Four AAA cells lie side by side, 10.7 mm apart, in a bay of 42.8 mm (front to rear) by 49 mm under a toy, and this part closes it; it may open only with a tool, and the fastener must stay with it. Five battery contacts stand along the bay's left and right walls, held by barbs in slots that open downward. Measured from the bay's centre and the face the part seats on, the base has three openings of 4.4 x 5.5 mm: two 25.1 mm forward, with left edges 10.3 mm to the right and 16.6 mm to the left, through a 1.6 mm plate, and one 25.1 mm to the rear, left edge also 16.6 mm to the left, where the plate's top is 4.1 mm up. An M2 insert sits 25.7 mm to the rear and 14.4 mm to the right, 2 mm up; the cells weigh 46 g, a fall may load them with 100 times their weight, the floor is 16 mm below, and 100,000 are made a year.

One screw is quick for a parent but holds one corner only. The other three corners therefore get hooks: the door goes up through the openings and slides 2.2 mm to the left.

- **Hooks:** 4 mm wide, 2.2 mm thick, reaching 1.9 mm over the plate. In a fall the cells press with about 45 N, or 11.3 N at each corner if shared evenly; at a hook's root that is 11.3 x 2 / (4 x 2.2² / 6), about 7 MPa, which ABS bears.
- **Captive screw:** the plate is tapped M2 over its lowest 1.2 mm, and a 2.5 mm pocket runs on above through a 5.2 mm boss. A screw with a thin waist is turned through once and then hangs there, its thread in the pocket.
- **Plate:** 2.5 mm thick, with arms out to the hooks and a lobe for the screw.
- **Ribs:** three, 1 mm thick and 2.6 mm high, stand between the cells and stiffen the plate from left to right. From front to rear they give nothing, and the plate bends alone between hooks 50.2 mm apart: in the fall (45 x 50.2 / 4 - 45 x 42.8 / 8) / (50 x 2.5² / 6), about 6 MPa, which ABS bears too.

CAD program (CadQuery, mm):

```python
"""Battery door. Its screw is turned through a tapped neck once, and then hangs in it by the waist, with the thread in a pocket.

It also lies under the two left battery contacts and, with a tab, under the front right one; its right edge stops 0.3 short of the other two, which their barbs hold.
x runs to the rear, y to the right and z up from the floor: the bay's centre is at x = 1.5, y = 0, and the face that the door seats on at z = 16.2.
"""

import math
import cadquery as cq

DRAFT = 1.0
SLIGHT = 0.6  # the draft of long bosses, ribs and open edges
SPUR_SEAT = 20.2
BASE_UNDER, BASE_STEP, PLATE = 16.2, 18.2, 1.6
CELL_PITCH = 10.7
BAY_MIDDLE = 1.5
BAY_HALF = 24.5
CELLS = [BAY_MIDDLE + (k - 1.5) * CELL_PITCH for k in range(4)]
BAY = (BAY_MIDDLE - 2 * CELL_PITCH, BAY_MIDDLE + 2 * CELL_PITCH, -BAY_HALF, BAY_HALF)
DOOR_T = 2.5
DOOR_SCREW = (27.2, 14.4)
DOOR_HOOKS = [(-23.6, 10.4, BASE_UNDER + PLATE), (-23.6, -16.5, BASE_UNDER + PLATE), (26.6, -16.5, SPUR_SEAT + 0.1)]
HOOK_HALF, HOOK_STEM, HOOK_TOE = 2, 3, 2
DOOR_SCREW_THREAD = 3
DOOR_NECK = BASE_STEP - DOOR_SCREW_THREAD - 0.3  # the door is tapped M2 up to here


def oblong(x0, x1, y0, y1, z):
    """A rectangle at height z, ready to extrude."""
    return cq.Workplane("XY", origin=((x0 + x1) / 2, (y0 + y1) / 2, z)).rect(x1 - x0, y1 - y0)


def round_at(at, d, z):
    """A circle at height z, d across, ready to extrude."""
    return cq.Workplane("XY", origin=(*at, z)).circle(d / 2)


under, (screw_x, screw_y) = BASE_UNDER - DOOR_T, DOOR_SCREW

door = oblong(BAY[0] - 0.8, BAY[1] + 0.9, -BAY_HALF - 1.6, BAY_HALF - 0.6, under).extrude(DOOR_T).edges("|Z").fillet(1.5)
door = door.union(oblong(BAY[1] - 2, screw_x + 3.4, screw_y - 4.4, screw_y + 4.4, under).extrude(DOOR_T).edges("|Z").fillet(2))
door = door.union(round_at(DOOR_SCREW, 5.2, BASE_UNDER - 0.5).extrude(BASE_STEP - BASE_UNDER + 0.5, taper=DRAFT))
door = door.union(oblong(CELLS[0] - 3.5, CELLS[0] + 1.4, 20, BAY_HALF + 0.5, under).extrude(DOOR_T).edges("|Z").fillet(1))

for x, y, top in DOOR_HOOKS:
    x0, x1 = sorted((BAY_MIDDLE, x + math.copysign(HOOK_HALF, x)))
    door = door.union(oblong(x0, x1, y, y + HOOK_STEM + 1.5, under).extrude(DOOR_T))
    crown, tip = top + 2.3, y - HOOK_TOE
    hook = [(y + HOOK_STEM, BASE_UNDER - 0.5), (y + HOOK_STEM - 0.1, crown), (tip + 0.05, crown), (tip, top + 0.5), (tip + 0.6, top + 0.1), (y, top + 0.1), (y + 0.05, BASE_UNDER - 0.5)]
    flanks = oblong(x - HOOK_HALF, x + HOOK_HALF, tip - 1, y + 5, BASE_UNDER - 0.5).extrude(crown + 1 - BASE_UNDER + 0.5, taper=SLIGHT)
    door = door.union(
        cq.Workplane("YZ", origin=(x, 0, 0)).polyline(hook).close().extrude(HOOK_HALF + 1, both=True).intersect(flanks)
    )

for x in (BAY_MIDDLE - CELL_PITCH, BAY_MIDDLE, BAY_MIDDLE + CELL_PITCH):
    door = door.union(oblong(x - 0.5, x + 0.5, -18, 18, BASE_UNDER - 0.5).extrude(3.1, taper=DRAFT))

door = door.cut(round_at(DOOR_SCREW, 2, under - 1).extrude(BASE_STEP - under + 1))
door = door.cut(round_at(DOOR_SCREW, 2.5, DOOR_NECK).extrude(BASE_STEP + 1 - DOOR_NECK, taper=-DRAFT))

result = door
```
